The sheet cover round our robot's turret needs something to hold its left side to the deck.

Take the line where the cover's side meets the deck as zero, and the rear deck screw as zero lengthwise. The side leans inward 42 mm in 108 mm of height and runs from 98 mm behind to 213 mm ahead at the deck. It is 1.9 mm sheet with three 3.4 mm holes, 21 mm up the slope, at -65, 30 and 125 mm. Their M3 screws come from inside the cover. Two M5 button-head screws enter the deck from above, 15 mm outboard of the line, at 0 and 115 mm. The deck's edge is 28 mm outboard.

Cover and cleat should lift off together once the deck screws are out. It carries just the cover and the odd knock, in rain. Thirty a year.

The screws set the form: one row in a leaning face, one row in a level face. A single folded strip joins them, so it is laser-cut from 5052-H32, which folds well, and bent once to the cover's slope.

The leaf lies outside the cover, with the M3 threads cut straight into it. The cover's screws can then be driven from inside and no nuts are needed. That settles the thickness: 3.42 mm sheet gives M3 a little over one diameter of thread.

The foot points outward and ends 2 mm short of the deck's edge. Its two 5.5 mm holes lie far enough from the bend for the M5 heads to sit flat, and they can be reached with the cover in place.

The strip is 285 mm long, so all three cover screws share one piece. The leaf is about 30 mm high and tapers down towards the front.

CAD program (build123d, mm):

```python
"""Left cleat, drawn in the robot's coordinates: x forward, y outboard, z up.

The cover's side meets the deck at y = 160, z = 335, and the rear deck screw stands at x = 35.
"""

import cmath
import math
from build123d import *

SHEET = 3.42
CLEARANCE = {3: 3.4, 4: 4.5, 5: 5.5, 6: 6.6, 8: 9}  # ISO 273
CENTRE = [(0, 0)]
HULL_HALF = 188
DECK_Z = 335
DECK_SCREW_Y = 175
CLEAT_SCREW_X = (35, 150)
TURRET_TOP_Z = 443
COVER_TOP = [(261, 0), (227, 118), (-28, 118), (-45, 0)]
COVER_SPREAD = (32, 42, 41)  # how far the front, side and rear facets stand out at the deck
AXES = {"x": Vector(1, 0, 0), "y": Vector(0, 1, 0), "z": Vector(0, 0, 1)}
CUT = Mode.SUBTRACT


def way(side):
    """The unit vector of "+x", "-y" and so on."""
    return AXES[side[-1]] * (-1 if side[0] == "-" else 1)


def across(axis, level=0):
    """The sketch plane square to an axis; its coordinates are the other two, in the order x, y, z."""
    return {"x": Plane.YZ.offset(level), "y": Plane.XZ.offset(-level), "z": Plane.XY.offset(level)}[axis[-1]]


def seats(side, level, points=CENTRE):
    """Places on a face that looks toward side, each with its z pointing out of the face."""
    plane = across(side, level)
    return [Plane(plane.from_local_coords(p), plane.x_dir, way(side)).location for p in points]


def outline(*points):
    """A face through corners (u, v) or (u, v, radius)."""
    spots, runs = [Vector(p[0], p[1]) for p in points], []
    for k, p in enumerate(points):
        here = spots[k]
        if len(p) < 3 or not p[2]:
            runs.append([here])
            continue
        back, on = (spots[k - 1] - here).normalized(), (spots[(k + 1) % len(spots)] - here).normalized()
        half = math.acos(back.dot(on)) / 2
        leg = p[2] / math.tan(half)
        runs.append([here + back * leg, here + (back + on).normalized() * (p[2] / math.sin(half) - p[2]), here + on * leg])
    edges = []
    for run, following in zip(runs, runs[1:] + runs[:1]):
        if len(run) == 3:
            edges.append(Edge.make_three_point_arc(*run))
        if (run[-1] - following[0]).length > 1e-6:
            edges.append(Edge.make_line(run[-1], following[0]))
    face = Face(Wire(edges))
    return face if face.normal_at().Z > 0 else outline(*points[::-1])


def pad(axis, length, mode=Mode.ADD):
    """Extrudes the pending sketch along an axis."""
    extrude(amount=length, dir=way(axis), mode=mode)


def spun(points):
    """A solid of revolution about z through (radius, z)."""
    return Solid.revolve(Plane.XZ * outline(*points), 360, Axis.Z)


def sink(places, profile):
    """Cuts a hole of this (radius, z) profile at each place."""
    tool = spun([(0, profile[0][1]), *profile, (0, profile[-1][1])])
    add([place * tool for place in places], mode=CUT)


def drilled(places, d, depth):
    sink(places, [(d / 2, 0), (d / 2, -depth)])


def cleared(places, m, depth):
    drilled(places, CLEARANCE[m], depth)


def folded(points, t):
    """The section of a sheet folded along this line; the metal lies on its left, with an inside radius of 1.5 t."""
    line = [complex(*p) for p in points]
    runs = [(b - a) / abs(b - a) for a, b in zip(line, line[1:])]
    near, far = [], []
    for here, before, after in zip(line, runs[:1] + runs, runs + runs[-1:]):
        turn = cmath.phase(after / before)
        other = here + 1j * before * cmath.rect(t / math.cos(turn / 2), turn / 2)
        radii = (0, 0) if abs(turn) < 1e-6 else (2.5 * t, 1.5 * t) if turn > 0 else (1.5 * t, 2.5 * t)
        near.append((here.real, here.imag, radii[0]))
        far.append((other.real, other.imag, radii[1]))
    return outline(*near, *far[::-1])


def cleat_seats(s, inside):
    """The screws that hold a cleat to the cover's side facet, seen from inside."""
    foot = Vector(0, s * (COVER_TOP[1][1] + COVER_SPREAD[1]), DECK_Z)
    up = (Vector(0, s * COVER_TOP[1][1], TURRET_TOP_Z) - foot).normalized()
    inward = AXES["x"].cross(up) * s
    return [Plane(foot + up * 21 + inward * inside + AXES["x"] * x, (1, 0, 0), inward).location for x in (-30, 65, 160)]


s = 1

y, height = COVER_TOP[1][1] + COVER_SPREAD[1], 28
lean = COVER_SPREAD[1] * height / (TURRET_TOP_Z - DECK_Z)
with BuildPart() as part:
    with BuildSketch(across("x", -60)):
        add(folded([(s * (y - lean), DECK_Z + height), (s * y, DECK_Z), (s * (HULL_HALF - 2), DECK_Z)][::s], SHEET))
    pad("x", 285)
    with BuildSketch(Plane(cleat_seats(s, 0)[-1])):  # the leaf tapers toward the front
        add(outline((10, s * 10), (66, -s * 12), (66, s * 10)))
    extrude(amount=-SHEET, mode=CUT)
    drilled(cleat_seats(s, 0), 3, SHEET)  # M3
    cleared(seats("+z", DECK_Z + SHEET, [(x, s * DECK_SCREW_Y) for x in CLEAT_SCREW_X]), 5, SHEET)

result = part.part
```
